- Holds the plastic front of a motor drawer to its tray.
- Datum: the tray's upper front edge and its middle.
- Tray: aluminium, 8 mm thick, its top flat for 41 mm behind the edge. It has two M4 threads for this part, 38 mm each side of the middle and 9 mm behind the edge.
- Drawer front: four bosses for 2.9 mm tapping screws, 50 mm each side of the middle, 14 and 38 mm above the tray. Their ends lie 2 mm ahead of the edge.
- The front's face is 14.8 mm ahead of the edge, and its top 58 mm above the tray.
- The gap round the drawer front is only 0.6 mm, so its place must be adjustable by 1 mm each way, sideways and in height.
- Loads: 30 N down on the face; 14 N against its top, to the rear or the front, when the opening or closing drawer meets a hand.
- Users reach in beside it, and samples get spilled.
- 1,500 a year.

A flat tray top and an upright row of bosses call for an angle, and folded sheet gives one without a tool. It is 2 mm DC01, laser-cut and bent once. The upright leg stands just ahead of the tray's edge and fills the 2 mm up to the bosses.

The push at the top of the drawer front bends it most: 14 x 58 / (120 x 2² / 6) = 10 MPa at the fold. The 30 N on the face gives less, 30 x 14.8 / 80 = 5.6 MPa.

The leg is 120 mm wide and 46 high, which puts its edges 10 mm beside and 8 mm above the axes of the bosses' screws. The foot is 17 mm long.

Adjustment is split between the legs. Two slots in the foot, for M4 screws, run sideways; four in the upright, for the tapping screws, run up and down. Each allows 1 mm either way, so one direction can be set without loosening the other.

Tumbling takes the edges off for the user's hands, and zinc protects against spills. But tumbling alone would leave the four free corners of leg and foot pointed where hands reach in, so the laser cuts them to a radius of 3 mm.

The model, in CadQuery:

```python
"""Drawer bracket. The origin is in its middle, level with the tray's top and 2 mm ahead of the tray's edge; y points to the rear, z up."""

import cadquery as cq

PLATE = 2
CLEARANCE = {2.9: 3.4, 4: 4.5}
ADJUST = 2
FLANGE_HOLE = 11
BRACKET_W, BRACKET_H, BRACKET_FOOT, BRACKET_X, BRACKET_R = 120, 46, 17, 38, 3
SIDES = (-1, 1)

bracket = (
    cq.Workplane("YZ")
    .moveTo(0, BRACKET_H)
    .lineTo(0, 2 * PLATE)
    .tangentArcPoint((2 * PLATE, 0), relative=False)
    .lineTo(BRACKET_FOOT, 0)
    .lineTo(BRACKET_FOOT, PLATE)
    .lineTo(2 * PLATE, PLATE)
    .tangentArcPoint((PLATE, 2 * PLATE), relative=False)
    .lineTo(PLATE, BRACKET_H)
    .close()
    .extrude(BRACKET_W / 2, both=True)
)

# the slots even out the gap round the drawer front
bracket_slots = (
    cq.Workplane("XY")
    .pushPoints([(s * BRACKET_X, FLANGE_HOLE) for s in SIDES])
    .slot2D(ADJUST + CLEARANCE[4], CLEARANCE[4])
    .extrude(PLATE)
)
door_slots = (
    cq.Workplane("XZ")
    .pushPoints([(s * 50, z) for s in SIDES for z in (14, 38)])
    .slot2D(ADJUST + CLEARANCE[2.9], CLEARANCE[2.9], 90)
    .extrude(-PLATE)
)

# the free corners of leg and foot are rounded for the user's hands
result = (
    bracket.cut(bracket_slots).cut(door_slots)
    .edges("(|Y and >Z) or (|Z and >Y)")
    .fillet(BRACKET_R)
)
```
